Two struts link the hitch of a towed sprayer to its frame and leave the space between them open for the tractor's drive shaft. Each starts at the front face of a 60 mm square cross tube, 322 mm from the machine's middle and at the tube's height, runs under a frame rail that lies on the level of the tube's top, 295 to 355 mm from the middle, and leans inward by 18° to the side of a 60 mm square drawbar, 30 mm from the middle, above a 12 mm plate that lies level with the cross tube's underside. The towing eye, 1,065 mm ahead of the cross tube, presses down with 1.2 kN, three times that in jolts, and pulls with up to 12 kN; we build 80 struts a year for outdoor use.

Bending decides the section, not the pull. The strut leaves the rail's underside 180 mm ahead of the cross tube. From there to the eye is 885 mm, so a jolt gives 3.6 kN × 0.885 m = 3.2 kN m, shared by two struts. A 60 × 60 × 5 tube has about 17 cm³ and sees 94 MPa, well within S235. The pull adds only some 6 MPa.

A 60 mm height also lets the strut lie flush with the cross tube: its top meets the rail and its underside the plate, so both can be welded without packing.

The rear end is sawn at 18° to sit flat on the cross tube. The front end stays square, and its inner edge just meets the drawbar's side at an axis length of 853 mm. One mitre is cheaper than two, and the plate below joins the ends. Turned over, the same piece serves left and right. It is welded in and painted.

The model, in build123d:

```python
"""Drawbar strut, drawn along z toward the hitch. The origin is where its axis meets the cross tube's front face; +x is the side away from the machine's middle."""

import math
from build123d import *

CROSS_Y = 1900
CROSS_TUBE = (60, 60, 5)
A_FRAME_X, A_FRAME_ANGLE = 322, 18  # open under the tractor's shaft and its cone
CUT = Mode.SUBTRACT


def polar(radius, angle, centre=(0, 0)):
    return centre[0] + radius * math.cos(math.radians(angle)), centre[1] + radius * math.sin(math.radians(angle))


def outline(points):
    """A face through corners (x, y) or (x, y, radius)."""
    face = Face(Wire.make_polygon([p[:2] for p in points]))
    for x, y, radius in (p for p in points if len(p) == 3):
        face = face.fillet_2d(radius, [face.vertices().sort_by_distance((x, y, 0))[0]])
    return face if face.normal_at().Z > 0 else -face


def rectangle(x0, x1, y0, y1, radius=0):
    return [(x, y, radius) if radius else (x, y) for x, y in ((x0, y0), (x1, y0), (x1, y1), (x0, y1))]


def pad(points, thickness, plane=Plane.XY, mode=Mode.ADD):
    extrude(plane * outline(points), thickness, dir=plane.z_dir, mode=mode)


def block(x0, x1, y0, y1, z0, z1, radius=0, mode=Mode.ADD):
    pad(rectangle(x0, x1, y0, y1, radius), z1 - z0, Plane.XY.offset(z0), mode)


def box_tube(size, length, start=0, radius=None):
    (width, height, wall), radius = size, radius or 1.5 * size[2]
    block(-width / 2, width / 2, -height / 2, height / 2, start, start + length, radius)
    block(wall - width / 2, width / 2 - wall, wall - height / 2, height / 2 - wall, start, start + length, radius - wall, CUT)


A_FRAME_Y, (A_FRAME_RUN, A_FRAME_IN) = CROSS_Y + CROSS_TUBE[0] / 2, polar(1, A_FRAME_ANGLE)
A_FRAME_L = (A_FRAME_X - CROSS_TUBE[0] / 2 * (1 + A_FRAME_RUN)) / A_FRAME_IN

with BuildPart() as strut:
    box_tube(CROSS_TUBE, A_FRAME_L + CROSS_TUBE[0], -CROSS_TUBE[0])
    split(bisect_by=Plane((0, 0, 0), z_dir=(A_FRAME_IN, 0, A_FRAME_RUN)), keep=Keep.TOP)

result = strut.part
```
